A pump body has three equal threaded openings, and the customer chooses which one takes the hose to the backing pump. Design the screw-in port with a KF25 flange (ISO 2861). Heights are from the sealing seat, outward.
- Opening: M22 × 1.5, usable down to −13, with a Ø17 passage behind. The seat has a recess Ø26 × 1.15 for a 22.5 × 1.5 O-ring, inside a counterbore Ø28 that is 3 deep.
- The pump's flat side is at 3. A KF clamp needs about 10 mm between it and the flange's rim.
- Air pushes the O-ring inward, so it needs metal behind it.
- The flange's face may stand up to 25 out.

Users will undo clamp and port many times, and the sealing faces must stay unmarked. Rough vacuum inside, room air outside. 1,500 a year.

Repeated clamping would mark a soft flange, so the port is turned from 304 stainless.

The rim is Ø40 × 3 with a 15° back and a recess of Ø26.2 × 2.5. Its face stands at 18, which leaves the clamp 12 behind the rim's edge and 10.3 at the neck. The Ø27.6 neck enters the counterbore and lands on the seat round the O-ring, which is squeezed by 23%.

The first 1 mm below the seat is plain Ø22 shank, to back the O-ring. A 3 mm relief follows, then 6.5 of thread. The bore is Ø17 like the passage, and opens to Ø21 toward the flange.

For tightening, two crossed slots 4 wide are milled in the bore, so the neck needs no flats. They span 24.5, less than the recess, so a key can't touch the sealing face. The wall outside them is 1.55.

The model, in CadQuery:

```python
"""Backing port."""

from math import radians, tan
import cadquery as cq

PORT_THREAD = (22, 1.5)
SEAL_LAND = 1
PORT_D = 28
STUB_L = 10.5
PORT_BORE = 17
KF_D, KF_RIM, KF_RECESS, KF_DEPTH, KF_BACK, KF_FACE = 40, 3, 26.2, 2.5, 15, 18  # KF25, ISO 2861
KEY_W, KEY_SPAN, KEY_DEPTH = 4, 24.5, 10
PORT_STUB = [(PORT_THREAD[0] - 2, -STUB_L), (PORT_THREAD[0], -STUB_L + 1), (PORT_THREAD[0], 0), (PORT_D - 0.4, 0)]
BACKING_OUT = [*PORT_STUB, (PORT_D - 0.4, KF_FACE - KF_RIM - (KF_D - PORT_D + 0.4) / 2 * tan(radians(KF_BACK))),
               (KF_D, KF_FACE - KF_RIM), (KF_D, KF_FACE - 0.2), (KF_D - 0.4, KF_FACE)]
BACKING_IN = [(PORT_BORE, -STUB_L), (PORT_BORE, 2), (21, 6), (21, KF_FACE - KF_DEPTH), (KF_RECESS, KF_FACE - KF_DEPTH), (KF_RECESS, KF_FACE)]
PORT_RELIEF = (PORT_THREAD[0] - 2.2, PORT_THREAD[0], -SEAL_LAND - 3, 3)


def turned(outside, inside):
    """Revolves an outline."""
    outline = outside + inside[::-1]
    return (
        cq.Workplane("XZ")
        .polyline([(d / 2, z) for d, z in outline])
        .close()
        .revolve(360, (0, 0, 0), (0, 1, 0))
    )


def ring(d1, d2, z, height):
    return cq.Workplane("XY", origin=(0, 0, z)).circle(d2 / 2).circle(d1 / 2).extrude(height)


part = turned(BACKING_OUT, BACKING_IN).cut(ring(*PORT_RELIEF))
for angle in (0, 90):
    key = cq.Workplane("XY", origin=(0, 0, KF_FACE)).slot2D(KEY_SPAN, KEY_W, angle).extrude(-KEY_DEPTH)
    part = part.cut(key)

result = part
```
